A mower's caster turns on an upright 8 mm stem. A cap on the stem's end bears the load and carries a magnet. When the nose is lifted, the stem drops and a Hall sensor above notices it.

- Datum: the lower face of a fixed stainless washer, 16 outside and 10 inside, in the roof of a closed dome. The cap turns against it, greased once.
- The stem's end, threaded M8, lies at z = -4.
- A thin nut, 4 high, locks the cap from below.
- The upper flange of the stem's bush lies at z = -22. The stem must be able to drop 8 mm.
- The dome is 19 across inside.
- The magnet, 10 x 3, must sit as high as it can without touching the washer, and its field must pass.
- Load: 65 N.
- 100,000 a year.

The height adds up from the neighbours: 22 less 8 of drop and 4 of nut leaves a cap 10 long. Brass is not magnetic, so it neither shields the magnet nor clings to it, and it runs well on greased stainless steel. Free-cutting C360 lets the cap be turned, tapped and parted off the bar in one chucking.

It is 15 across, 2 clear of the dome all round. A pocket of 10.1 x 3.4 in the top takes the magnet and keeps it 0.4 below the running face. Under the pocket the M8 thread is 6.6 long, of which the stem fills 6.

The ring left round the pocket, from 10.1 to 14 across inside its chamfer, bears on the washer: 65 N / 74 mm² = 0.9 MPa.

The part in build123d (millimetres):

```python
"""Stem cap. Locked on the stem by a thin nut. It turns on a washer in the dome's roof, greased for life, and drops with its magnet
when the nose is lifted. The washer is austenitic, so that the magnet doesn't cling to it.
Here z counts up from the lawn: the washer's lower face, the brief's datum, lies at z = 167."""

import math
from build123d import *

DRAFT = 1
STEM_D = 8
CASTER_DROP = 8
SLEEVE_Z = (121, 143)
DOME_Z = 168
THRUST_WASHER = (16, 10, 1)
JAM_NUT = 4


def tan(degrees):
    return math.tan(math.radians(degrees))


def cone(d, z0, z1, spot=(0, 0), draft=DRAFT, at=Plane.XY):
    """A boss or a core pin: d across at z0, and narrowing toward z1."""
    high, foot = abs(z1 - z0), Plane(at.from_local_coords((*spot[:2], z0)), at.x_dir, at.z_dir * math.copysign(1, z1 - z0))
    return Solid.make_cone(d / 2, d / 2 - high * tan(draft), high, foot) if draft else Solid.make_cylinder(d / 2, high, foot)


def bore(d, z0, z1, spot=(0, 0), at=Plane.XY):
    return cone(d, z0, z1, spot, 0, at)


STEM_NUT_Z, STEM_CAP_TOP = SLEEVE_Z[1] + 2 + CASTER_DROP, DOME_Z - THRUST_WASHER[2]
STEM_CAP_D, STEM_CAP_Z, STEM_MAGNET_SEAT = 15, STEM_NUT_Z + JAM_NUT, (10.1, 3.4)

with BuildPart() as cap:
    add(bore(STEM_CAP_D, STEM_CAP_Z, STEM_CAP_TOP))
    chamfer(cap.edges().filter_by(GeomType.CIRCLE), 0.5)
    with Locations((0, 0, STEM_CAP_TOP)):
        CounterBoreHole(STEM_D / 2, STEM_MAGNET_SEAT[0] / 2, STEM_MAGNET_SEAT[1])

result = cap.part
```
